On the right thigh of an exoskeleton, a cable loom runs down the outside of the knee drive, turns in a free loop and comes back up to a socket. Design the part that guides the loom and holds the socket.

Measure from the knee axis in the drive's middle plane: x outward, y backward, z up. The drive's side is flat at x = 22, with M3 threads at y = -14.5, z = 76 and 140.

The loom is 9 mm thick and runs along z at x = 33, y = -34. It slides whenever the hip bends or the thigh is reset. Its 15 mm plug must pass through for a cable change. The M15 socket stands at x = 32.5, y = -60, its flange resting at z = 154 and its mouth down.

A 3 mm bundle of sensor leads runs down the drive's side at y = -47.5. A setting screw at y = 0, z = 168 must stay within a key's reach.

Plugs are pushed and pulled by hand. Stay inside x = 50. We build 80 a year.

Guiding, holding and covering meet here in one small part, with a long bore and an undercut groove. Nylon powder printing makes it in one piece, and PA12 is smooth and tough enough for a sliding cable.

The tube is 110 mm long, from z = 58 to 168, so the loom can't kink beside the drive. Its bore is 17.8 mm, 1.4 mm wider all round than the plug, and opens to 21.2 mm at both ends to ease the braid past the edges. The wall is 2 mm in between.

A flare alone would miss that aim: it widens the mouths by only 0.8 mm over 8 mm, which is under 6°, and would end in a sharp edge that chafes the braid where the loom bends away. So the inner edge of both mouths is rounded to a radius of 1 mm. The flare leaves a wall of 1.2 mm there, and the rounding leaves 0.3 mm of it as a flat end.

A 3 mm flange lies on the drive and takes two M3 screws. It is cut away with a 14 mm circle round the setting screw.

The sensor leads lie in a groove against the drive, roofed over from z = 58 to 100. An ear 5 mm thick carries the socket in a 15.3 mm hole; its nut clamps from below, and the flange above takes the pull when the plug is drawn out.

The part in OpenSCAD (millimetres):

```openscad
// Loom guide right. It is drawn as the left one, with +X outward, and then mirrored: in the result outward is -X.

$fn = 96;
eps = 0.01;

HOUSING = 22;
THIGH_KEY_Z = 168;
KNEE_SOCKET = [32.5, -60, 154];
SOCKET_EAR = 5;
GUIDE_X = 33;
GUIDE_Y = -34;
GUIDE_Z = [58, 168];
GUIDE_SCREWS = [[-14.5, 76], [-14.5, 140]];  // (y, z)
GROOVE_Y = -47.5;
GROOVE_TOP = 100;
CLEARANCE_M3 = 3.4;
LOOM_THREAD = 15;
LOOM_BODY = 15;

length = GUIDE_Z[1] - GUIDE_Z[0];
bore = LOOM_BODY / 2 + 1.4;
mouth = 9.7;

function unit(v) = v / norm(v);

// The points of corner b between a and c: an arc if b is (u, v, r).
function corner(a, b, c) =
    len(b) < 3 ? [b] :
    let (
        o = [b.x, b.y],
        u = unit([a.x, a.y] - o),
        v = unit([c.x, c.y] - o),
        half = acos(u * v) / 2,
        centre = o + unit(u + v) * b[2] / sin(half),
        d = o + u * b[2] / tan(half) - centre,
        start = atan2(d.y, d.x),
        sweep = sign(cross(v, u)) * (180 - 2 * half),
        n = ceil($fn * abs(sweep) / 360)
    )
    [for (i = [0:n]) centre + b[2] * [cos(start + sweep * i / n), sin(start + sweep * i / n)]];

// A polygon through corners (u, v) and rounded corners (u, v, r).
module outline(points) {
    n = len(points);
    polygon([for (i = [0:n - 1]) each corner(points[(i + n - 1) % n], points[i], points[(i + 1) % n])]);
}

module slab(z0, z1) {
    translate([0, 0, z0]) linear_extrude(z1 - z0) children();
}

module guide_profile() {
    // rounds the inner corner between the tube and the flange
    offset(r = -1) offset(delta = 1) {
        hull() {
            translate([GUIDE_X, GUIDE_Y]) circle(10.9);
            polygon([[HOUSING, -44], [HOUSING + 3, -21], [HOUSING, -21]]);
        }
        outline([[HOUSING, GUIDE_Y], [HOUSING + 3, GUIDE_Y], [HOUSING + 3, 2, 2], [HOUSING, 4]]);
    }
}

module ear_profile() {
    x = KNEE_SOCKET.x;
    y = KNEE_SOCKET.y;
    hull() {
        translate([x, y]) circle(10);
        polygon([[HOUSING, GUIDE_Y], [HOUSING, y - 10], [x + 10, GUIDE_Y]]);
    }
}

module loom_bore() {
    flare = corner([mouth + 2, 0], [mouth, 0, 1], [bore, 8]);  // the braid slides over these edges
    translate([GUIDE_X, GUIDE_Y, GUIDE_Z[0]])
        rotate_extrude()
            polygon([
                [0, -eps],
                [flare[0].x, -eps],
                each flare,
                [bore, 8],
                [bore, length - 8],
                each [for (i = [len(flare) - 1:-1:0]) [flare[i].x, length - flare[i].y]],
                [flare[0].x, length + eps],
                [0, length + eps]
            ]);
}

// A hole along X from the housing's face.
module drilled_x(y, z, d, depth) {
    translate([HOUSING - eps, y, z]) rotate([0, 90, 0]) cylinder(d = d, h = depth + eps);
}

// The leg loom slides through it, and its plug passes; the sensor leads lie in the groove under it, and its ear holds the knee drive's socket.
module loom_guide_left() {
    difference() {
        union() {
            slab(GUIDE_Z[0], GUIDE_Z[1]) guide_profile();
            slab(GUIDE_Z[0], GROOVE_TOP)
                outline([[HOUSING, -54.5], [HOUSING + 9.5, -54, 4], [HOUSING + 12, -42], [HOUSING, -42]]);
            slab(KNEE_SOCKET.z - SOCKET_EAR, KNEE_SOCKET.z) ear_profile();
        }
        loom_bore();
        translate(KNEE_SOCKET - [0, 0, SOCKET_EAR + eps])
            cylinder(d = LOOM_THREAD + 0.3, h = SOCKET_EAR + 2 * eps);
        slab(GUIDE_Z[0] - eps, GUIDE_Z[1] + eps)
            outline([
                [HOUSING - 4, GROOVE_Y - 4.5, 3],
                [HOUSING + 8, GROOVE_Y - 4.5, 3],
                [HOUSING + 8, GROOVE_Y + 3.5, 3],
                [HOUSING - 4, GROOVE_Y + 3.5, 3]
            ]);
        for (s = GUIDE_SCREWS) drilled_x(s[0], s[1], CLEARANCE_M3, 4);
        drilled_x(0, THIGH_KEY_Z, 14, 4);
    }
}

mirror([1, 0, 0]) loom_guide_left();
```
